The front of the wearer's right shoe rests in a shallow cup on a flexible rubber tread. Please design that cup. Positions are ahead of the ankle hinge; heights are above the floor.

- Tread: 3 mm thick, the same outline as the cup, which is bonded on to it. It must bend freely between the rear foot plate, which ends at 90 mm, and the cup. The toes lift by up to 35 degrees.
- Shoe: 114 mm wide at the ball, 135 mm ahead; its tip is 225 mm ahead.
- A strap, 38 mm wide and 2 mm thick, passes under the cup at 138 mm and up both sides.
- The shoe must go in from above and behind, and not slide forward or sideways.
- The wearer's weight goes straight down through the cup's floor.

12 a year; other shoe sizes will follow.

The cup has to follow one shoe's outline, and the next shoe will differ. A print in PETG needs only a new outline, so that decides the process. It is printed with its underside on the bed, and with support in the strap's channel, whose roof would sag over its span of 39 mm.

The cup starts 112 mm ahead of the hinge. That leaves 22 mm of bare tread behind it to bend, while the cup itself stays stiff.

The floor is 5 mm thick. A channel across its underside, 39 mm wide and 2 mm deep, takes the strap, and 3 mm remains above it. The weight only squeezes the floor against the tread, so that is enough.

The wall is 4 mm thick and follows the shoe's edge. Its top is 30 mm above the floor round the tip, where the shoe pushes forward, and slopes down to 18 mm beside the ball, so that the foot gets in easily.

CAD program (FreeCAD, mm):

```python
"""Toe plate R."""

import math
import FreeCAD as App
import Part
from FreeCAD import Vector

WEBBING = 38
WEBBING_THICK = 2
FOOT_X, HEEL_Y, TOE_Y, HEEL_HALF = -73, 83, -231, 51
TREAD = 3
INSOLE = 5
SOLE_OUTLINE = [(FOOT_X + HEEL_HALF, HEEL_Y, 44), (FOOT_X - HEEL_HALF, HEEL_Y, 44), (FOOT_X - HEEL_HALF, -60, 60), (-133, -135, 90), (-118, TOE_Y, 48),
                (-27, TOE_Y + 4, 50), (-7, -135, 90), (FOOT_X + HEEL_HALF, -70, 60)]
TOE_PLATE_END = -112
FOOT_STRAPS = {"Toe strap": (-138, -70, 65, TREAD, 64)}  # y, x, half width, floor, height


def outline(corners):
    """A face from corners (u, v) or (u, v, radius)."""
    points = [Vector(c[0], c[1], 0) for c in corners]
    arcs = []
    for i, c in enumerate(corners):
        corner = points[i]
        radius = c[2] if len(c) > 2 else 0
        if not radius:
            arcs.append((corner,))
            continue
        before = (points[i - 1] - corner).normalize()
        after = (points[(i + 1) % len(points)] - corner).normalize()
        half = before.getAngle(after) / 2
        reach = radius / math.tan(half)
        inward = (before + after).normalize()
        middle = corner + inward * (radius / math.sin(half) - radius)
        arcs.append((corner + before * reach, middle, corner + after * reach))
    edges = []
    for i, arc in enumerate(arcs):
        edges.append(Part.LineSegment(arcs[i - 1][-1], arc[0]).toShape())
        if len(arc) == 3:
            edges.append(Part.Arc(*arc).toShape())
    return Part.Face(Part.Wire(edges))


def sole(bottom, top, end, margin=0):
    face = outline(SOLE_OUTLINE)
    if margin:
        face = face.makeOffset2D(margin)
    face.translate(Vector(0, 0, bottom))
    solid = face.extrude(Vector(0, 0, top - bottom))
    start = TOE_Y - 5
    return solid.common(Part.makeBox(150, end - start, top - bottom + 2, Vector(-140, start, bottom - 1)))


def strap_way(name, bottom, top):
    y = FOOT_STRAPS[name][0]
    return Part.makeBox(150, WEBBING + 1, top - bottom, Vector(-140, y - WEBBING / 2 - 0.5, bottom))


TOE_RIM_CUT = [(-205, 31), (-160, 24, 20), (-152, 18), (-70, 18), (-70, 31)]
TOE_CAP_Z = 30


def make_toe_plate_l():
    part = sole(TREAD, TOE_CAP_Z, TOE_PLATE_END)
    part = part.cut(sole(TREAD + INSOLE, TOE_CAP_Z, TOE_PLATE_END + 5, margin=-4))
    # The rim cut is drawn in y, z and runs along x
    rim = outline(TOE_RIM_CUT).extrude(Vector(0, 0, 150))
    rim.Placement = App.Placement(Vector(-140, 0, 0), App.Rotation(Vector(1, 1, 1), 120))
    part = part.cut(rim)
    part = part.cut(strap_way("Toe strap", TREAD, TREAD + WEBBING_THICK))
    return part.removeSplitter()


piece = make_toe_plate_l()

result = piece.mirror(Vector(0, 0, 0), Vector(1, 0, 0))
Part.show(result)
```
